- Joins two plastic shell panels of a toy robot, from the inside, where they meet at a right angle along a ridge.
- Each ridge has two such joints.
- The panels are 2 mm thick. Each is held by one M3 × 6 bolt, 10.1 mm from the line where their inner faces meet.
- The nuts are 6 × 10 × 2 mm, with the 6 mm side pointing at the ridge. They must lie flat.
- The lower panel hangs on these joints alone.
- Load: a child lifts the robot by one corner of a lower panel, which puts 4.4 N on one joint, up to 30 mm from the ridge.
- Used indoors; must resist rust.
- 20,000 a year.

The joint has to hold a right angle with one bolt on each side. A strip bent once at 90° would do it, but I cut the corner with an 8 mm flat and two 45° bends, which makes the strip about 2 mm shorter between its holes. The flat can't grow much: each nut's edge already lies only 0.3 mm from the bend.

The strip is S355 steel, 5.8 × 1.5 mm, zinc plated, with an inner radius of 1.2 mm. Panel, bracket and nut add up to 5.5 mm, so the 6 mm bolt passes right through. At 20,000 a year a progressive die pierces and notches the strip, bends both legs in one stroke and parts the piece.

Lifting gives at most 4.4 × 30 = 132 N·mm. Across a hole the modulus is 2.6 × 1.5² / 6 = 0.98 mm³, so the stress is about 135 MPa, against a yield of 355 MPa.

The part in CadQuery (millimetres):

```python
"""Ridge bracket. The flat's outer face lies on z = 0 and the legs rise to +z; the line where the panels' inner faces meet runs along x at y = 0, z = -4."""

import math
import cadquery as cq

GRID = 5  # hole pitch of the panels
HOLE = 3.2  # clears M3, ISO 273 fine
STRIP_T, STRIP_W, STRIP_R = 1.5, 5.8, 1.2  # steel brackets: thickness, width, inner bend radius
STRIP_END, STRIP_CORNER = 3.1, 1  # a hole's centre to the bracket's end, corner radius
SLOPE = 45  # degrees
COS_SLOPE = math.cos(math.radians(SLOPE))
SIN_SLOPE = math.sin(math.radians(SLOPE))
RIDGE_GAP, RIDGE_FLAT, RIDGE_BOLT = 0.1, 8, 2 * GRID
RIDGE_HOLE = RIDGE_BOLT + RIDGE_GAP - RIDGE_FLAT * COS_SLOPE  # from the bracket's corner


def along(corner, angle, run):
    """The point (y, z) that lies run from a corner, on a flange that rises at angle."""
    return corner[0] + run * math.cos(math.radians(angle)), corner[1] + run * math.sin(math.radians(angle))


right, leg = (RIDGE_FLAT / 2, 0), RIDGE_HOLE + STRIP_END
end = along(right, SLOPE, leg)
mitre = STRIP_T * math.tan(math.radians(SLOPE / 2))
half = [right, end, along(end, SLOPE + 90, STRIP_T), (right[0] - mitre, STRIP_T)]
section = half + [(-y, z) for y, z in reversed(half)]

bracket = (
    cq.Workplane("YZ")
    .polyline(section)
    .close()
    .extrude(STRIP_W / 2, both=True)
)
# the bends, inner then outer
bracket = bracket.edges("|X").edges(">>Z[1]").fillet(STRIP_R)
bracket = bracket.edges("|X").edges("<Z").fillet(STRIP_R + STRIP_T)
# the two short edges at each end of the strip
bracket = bracket.faces(">Z").edges("not |X").fillet(STRIP_CORNER)

flange = cq.Plane(
    origin=(0, *along(right, SLOPE, RIDGE_HOLE)),
    xDir=(1, 0, 0),
    normal=(0, -SIN_SLOPE, COS_SLOPE),
)
hole = cq.Workplane(flange).circle(HOLE / 2).extrude(1.5 * STRIP_T, both=True)

result = bracket.cut(hole).cut(hole.mirror("XZ"))
```
